Two places on our welding positioner need a small distance piece under an M6 screw, and one design should do for both. Each machine takes four of each, so 480 a year.

Gear guard: it holds a 2 mm steel sheet off a beam. The sheet has 12 mm holes, through which the button heads, 10.5 mm across and 3.3 mm high, seat on your part. Measured from the beam, pinion teeth start at 8 mm and the gear at 11 mm; neither may touch sheet or screws.

Control box: it holds a steel mounting panel off the back of a 1.5 mm sheet box. Two button heads of the same size lie in the gap behind the panel.

The pieces must stay in place on guard and box when the screws are out. Loads are the screws' clamping and, on the guard, the weight of the sheet with its rim, about 3 kg on four pieces.

Length is the one size both places argue about. The box needs more than 3.3 mm, so that the panel clears the screw heads behind it. The guard needs less than 6 mm, or its 2 mm sheet would reach the pinion teeth. I take 4 mm: 0.7 mm over the heads in the box, 2 mm from sheet to teeth, and 11 - 4 - 3.3 = 3.7 mm from screw head to gear.

The outside is 20 mm. Over the guard's 12 mm hole, and less the broken edge, that leaves a ring 3.7 mm wide against the sheet, and room for a weld round the edge. Welding keeps the pieces in place with the screws out, so the material is mild steel S235. On the guard the weld also carries the sheet, as the screw heads pass through its holes: about 8 N for each piece, which is little for a weld.

The bore is 6.6 mm, the normal clearance for M6, and the 10.5 mm head rests on the steel round it. Turned from bar, with 0.3 mm broken edges.

The part in CadQuery (millimetres):

```python
"""Spacer."""

import cadquery as cq

BEAM_FRONT = 38
GUARD_X = 42
SPACER_D = 20
SPACER_L = GUARD_X - BEAM_FRONT
CLEARANCE = {3: 3.4, 4: 4.5, 5: 5.5, 6: 6.6, 8: 9, 10: 11, 12: 13.5}
EDGE = 0.3

result = (
    cq.Workplane("XY")
    .circle(SPACER_D / 2)
    .circle(CLEARANCE[6] / 2)
    .extrude(SPACER_L)
    .faces("<Z or >Z")
    .edges()
    .chamfer(EDGE)
)
```
